When the player hits the drum, air has to get out through the side. This fitting lines that hole, and we need 3,000 a year.

The shell is a 1 mm wall, 176.2 mm in outside radius, with a 12.2 mm hole. From inside, a thin M12 x 1 nut, 18 mm across flats and 6 mm high, clamps the fitting; because of the curve, it seats 1.3 mm below the outermost point of the wall. The opening for air should be 7 to 10 mm. The outside is on show next to polished parts and gets touched, so no sharp edges. The only load is the nut's clamping, plus constant vibration.

This is a small hollow screw, turned from free-cutting brass and chromed.

An 8 mm bore meets the air opening and leaves 1.3 mm of wall at the thinnest place, the relief under the flange. That relief is 10.6 mm in diameter and 1.5 long, so the thread has run out before the flange and the nut can pull down on the wall. The nut ends 7.3 mm below the flange, and a 9 mm shank carries the thread just past it, with a 0.7 mm lead-in.

The flange is 17 mm across, covering the hole's edge by 2.4 mm all round, and 2 mm high with a 1.2 mm chamfer for fingers. The bore's outer mouth has a 0.5 mm chamfer, because a plain mouth would be a square corner where a fingertip reaches it. The chamfer leaves the 8 mm bore as it is. The flange needn't follow the shell: over its width the wall falls away by only 0.2 mm.

CAD program (OpenSCAD, mm):

```openscad
// Vent.

$fn = 96;

VENT_D = 12;
VENT_BORE = 8;
VENT_L = 9;
VENT_HEAD = 17;
VENT_HEAD_H = 2;

bore = VENT_BORE / 2;
neck = VENT_D / 2;
head = VENT_HEAD / 2;

rotate_extrude()
    polygon([
        [bore, -VENT_L],
        [neck - 0.7, -VENT_L],
        [neck, 0.7 - VENT_L],
        [neck, -1.5],
        [neck - 0.7, -1.5],
        [neck - 0.7, 0],
        [head, 0],
        [head, VENT_HEAD_H - 1.2],
        [head - 1.2, VENT_HEAD_H],
        [bore + 0.5, VENT_HEAD_H],
        [bore, VENT_HEAD_H - 0.5],  // no sharp mouth for a fingertip
    ]);
```
